Please design the piece that joins the two halves of a load-bearing arm at its elbow. It turns on two upright 10 mm shafts, 36 mm apart.

Take the arm's mid-height as datum. Each shaft is held by two lugs whose inner faces lie 63 mm above and below it. The link fits between them on four flanged bushes: 12 mm outside, 7 mm long in all, with a flange 18 mm across and 1 mm thick that runs against the lug. Allow 0.15 mm of play in all along the shaft. A loose tube, 11.5 mm outside, surrounds each shaft between the bushes.

The neighbouring blocks are 42 mm wide and end 16 mm from their shaft. Each joint must swing at least 90° both ways, and may stop against the block. The load bends or twists the link with up to 60 N m, depending on how the arm is folded. It works in dust and rain. Yearly need: 200.

The 60 N m arrives as a pair of opposed forces at the bushes. With these 119 mm apart, each takes 60 / 0.119 = 500 N. That is light enough for 6061-T6, milled from the solid and anodised.

The link is two lugs, 7 mm thick, joined by one upright web. Over the lugs it is 123.85 mm high; with two 1 mm flanges that leaves the 0.15 mm of play. The lugs' ends have a radius of 12.5 mm, which puts 6.5 mm of metal round each 12 mm seat and lets the joint swing 99° before the flank meets the block.

The web is 7 mm thick and 19 mm wide between the shafts. It stays 8.5 mm from each shaft's axis, clear of the loose tubes. In twist, each lug gets 500 N one way at one shaft and 500 N the other way at the next, 36 mm on: 18 N m, which turns the two lugs against each other. Only the web's 7 x 19 mm section resists that, with 18,000 / (0.262 x 19 x 7²) = 74 MPa of shear, about half of what 6061-T6 bears before it yields. The corners have a 5.5 mm radius from the cutter, and each seat has a lead-in for pressing the bush.

The model, in CadQuery:

```python
"""Elbow link."""

import cadquery as cq

LEAD_IN = 0.4  # chamfer at bores and shaft ends
SPAN = 120  # between the two pivots of a block
CORNER_R = 5.5
EAR_R = 8
BLOCK_H = SPAN + 2 * EAR_R
LUG_T = 5
LUG_Z = BLOCK_H / 2 - LUG_T
HINGE_BUSH = (10, 12, 7, 18, 1)
ELBOW_PITCH = 36
KNUCKLE_R, KNUCKLE_T = 12.5, 7
HINGE_PLAY = 0.15  # along the shaft
KNUCKLE_Z = LUG_Z - HINGE_BUSH[4] - HINGE_PLAY / 2
KNUCKLE_WEB, KNUCKLE_WEB_X = 7, 8.5
pitch = ELBOW_PITCH

seat, inside = HINGE_BUSH[1] / 2, KNUCKLE_Z - KNUCKLE_T

link = (
    cq.Workplane("XY")
    .center(pitch / 2, 0)
    .slot2D(pitch + 2 * KNUCKLE_R, 2 * KNUCKLE_R)
    .extrude(KNUCKLE_Z, both=True)
)

sides = (
    cq.Workplane("XY")
    .center(pitch / 2, 0)
    .rarray(1, 2 * KNUCKLE_R + KNUCKLE_WEB, 1, 2)
    .box(3 * pitch, 2 * KNUCKLE_R, 2 * inside)
)
ends = (
    cq.Workplane("XY")
    .pushPoints([(KNUCKLE_WEB_X - 2 * KNUCKLE_R, 0), (pitch - KNUCKLE_WEB_X + 2 * KNUCKLE_R, 0)])
    .box(4 * KNUCKLE_R, 2 * KNUCKLE_R, 2 * inside)
    .edges("|Y")
    .fillet(CORNER_R)
)
link = link.cut(sides).cut(ends)

for end in (">Z", "<Z"):
    link = (
        link.faces(end)
        .workplane(origin=(0, 0, 0))
        .pushPoints([(0, 0), (pitch, 0)])  # H7 seats for the bushes
        .cskHole(2 * seat, 2 * (seat + LEAD_IN), 90, depth=KNUCKLE_Z)
    )

result = link
```
